A torch cable, 30 mm across, and a loose bundle of wires about 10 mm thick pass together through the hollow shaft of a robot's forearm. The forearm rolls ±155° and both twist. Your part keeps them from rubbing each other through.

Distances run forward from the rear face of the elbow housing's wall:
- housing wall, 0 to 9 mm, with a 44 mm hole
- hollow shaft, bore 60 mm, from 64 to 153 mm
- ring on the forearm, 271 to 284 mm, with a 44 mm hole

Rubber grommets, bought to suit, fill both holes and stand 3 mm proud on the outer sides. The part turns with the forearm, so it slips in the rear grommet. The wires need a gap of 12 mm in the shaft. The cable must be able to be drawn through for replacement. 1,000 a year.

Cable and wires limit the diameter from both sides. A bore of 32 mm gives the 30 mm cable 1 mm all round, so it can twist and be drawn out. An outside of 35 mm leaves (60 − 35) / 2 = 12.5 mm for the wires. That makes the wall 1.5 mm, enough for a part that only separates and guides.

Acetal slides well against rubber and cable sheath without lubrication, and has no hard edge to wear the wires. A metal tube this thin would dent, and could cut insulation at its ends.

The tube is 290 mm long, from −3 to 287 mm, so it ends flush with the outer faces of both grommets. The front one is bored slightly tight and holds it; the rear one is slightly loose and lets it turn. It therefore needs no flange, groove or screw.

What is left is a plain length sawn from extruded tube, with no mould and no machining beyond its ends. Left as sawn, these would be sharp where the cable twists and bends out of the bore and where the tube is pushed into the tight grommet. The inner and outer edges of both ends are therefore chamfered by 0.5 mm, which leaves 0.5 mm of the wall flat between them.

CAD program (build123d, mm):

```python
"""Guide tube, with z forward along the forearm. The rear face of the elbow housing's wall lies at z = 96."""

from build123d import *

NOSE_X = 375
GUIDE_TUBE = (32, 35)
GUIDE_TUBE_X = (93, NOSE_X + 8)
END_CHAMFER = 0.5  # inside for the cable, outside for the tight grommet

with BuildPart() as guide:
    with BuildSketch(Plane.XY.offset(GUIDE_TUBE_X[0])):
        Circle(GUIDE_TUBE[1] / 2)
        Circle(GUIDE_TUBE[0] / 2, mode=Mode.SUBTRACT)
    extrude(amount=GUIDE_TUBE_X[1] - GUIDE_TUBE_X[0])
    chamfer(guide.edges().filter_by(GeomType.CIRCLE), END_CHAMFER)

result = guide.part
```
